The hose of a pool cleaner must turn endlessly on the head. This part carries the hose and is trapped in a collar. Datum: the face of the plastic thrust ring it runs on, positive toward the hose.

- Thrust ring: 42.8 mm outside, 34.8 inside.
- Collar: 43.7 mm bore up to a lip at 2.9 mm. The lip's edge is chamfered to 40.2 mm; its bearing bore is 39.6 mm at 3.2, narrowing to 39.5 at 11.5 mm.
- Hose cuff: standard 38 mm with one degree of taper a side, seated from 17 mm outward; 38 mm diameter falls at 35.5 mm.
- An inner tube of up to 30 mm reaches in to 34 mm.
- The owner hauls the cleaner up by the hose: 150 N.
- Chlorinated water with sand, no grease. 40,000 a year.

Acetal runs in water without grease, and this piece is both bearing and hose spigot.

One taper of one degree a side serves the whole outside, from 39.2 mm at the flange to 37.4 mm at the tip. It fits the cuff, leaves about 0.3 mm a side in the collar's bore, and is also the draft. The mould therefore opens along the axis, and no seam crosses the bearing or the seat of the hose.

The flange is 42.8 mm across and 2.5 mm thick, with 0.4 mm of end play under the lip. At 150 N it bears on the lip between 40.2 and 42.7 mm diameter: 150 / 163 mm² = 0.9 MPa.

The wall is 2.2 mm, which leaves the bore more than 1 mm a side clear of the inner tube. The tube ends 54 mm from the thrust ring, enough for 37 mm of cuff.

The part in build123d (millimetres):

```python
"""Swivel tube. z points toward the hose; the face of the thrust ring, the brief's datum, lies at z = 338."""

import functools
import math
from build123d import *

NECK_TOP = 337
THRUST_T = 1
SWIVEL_FLANGE_R = 21.4
SWIVEL_FLANGE_T = 2.5
HOSE_SPIGOT_D, SPIGOT_TAPER, SWIVEL_WALL, SWIVEL_TOP = 38, math.tan(math.radians(1)), 2.2, 392  # 38 mm (1 1/2 in) pool hose cuff
CUFF_Z = 355


def spigot_r(z):
    return HOSE_SPIGOT_D / 2 + ((CUFF_Z + SWIVEL_TOP) / 2 - z) * SPIGOT_TAPER


SWIVEL_Z = NECK_TOP + THRUST_T


def outline(points, plane=Plane.XZ):
    """A face through corner points. A third number rounds that corner; a point given as a list is the middle of an arc."""
    with BuildSketch(plane, mode=Mode.PRIVATE) as sketch:
        with BuildLine():
            ring = [tuple(point[:2]) for point in (*points, points[0])]
            for k, point in enumerate(points):
                if isinstance(point, list):
                    ThreePointArc(*ring[k - 1:k + 2])
                elif not isinstance(points[(k + 1) % len(points)], list):
                    Line(*ring[k:k + 2])
        make_face()
        for x, y, radius in (point for point in points if len(point) == 3):
            fillet(sketch.vertices().sort_by_distance((x, y, 0))[0], radius)
    return sketch.sketch


def turned(points):
    """A solid of revolution about z through (radius, z) points."""
    with BuildPart(mode=Mode.PRIVATE) as part:
        revolve(outline(points), Axis.Z)
    return part.part


@functools.cache
def make_swivel_tube():
    shoulder, tip = SWIVEL_Z + SWIVEL_FLANGE_T, spigot_r(SWIVEL_TOP)
    with BuildPart() as tube:
        add(turned([(spigot_r(SWIVEL_Z) - SWIVEL_WALL, SWIVEL_Z), (SWIVEL_FLANGE_R, SWIVEL_Z), (SWIVEL_FLANGE_R - 0.03, shoulder),
                    (spigot_r(shoulder), shoulder, 0.6), (spigot_r(SWIVEL_TOP - 1), SWIVEL_TOP - 1), (tip - 0.6, SWIVEL_TOP),
                    (tip - SWIVEL_WALL, SWIVEL_TOP)]))
    return tube.part


result = make_swivel_tube()
```
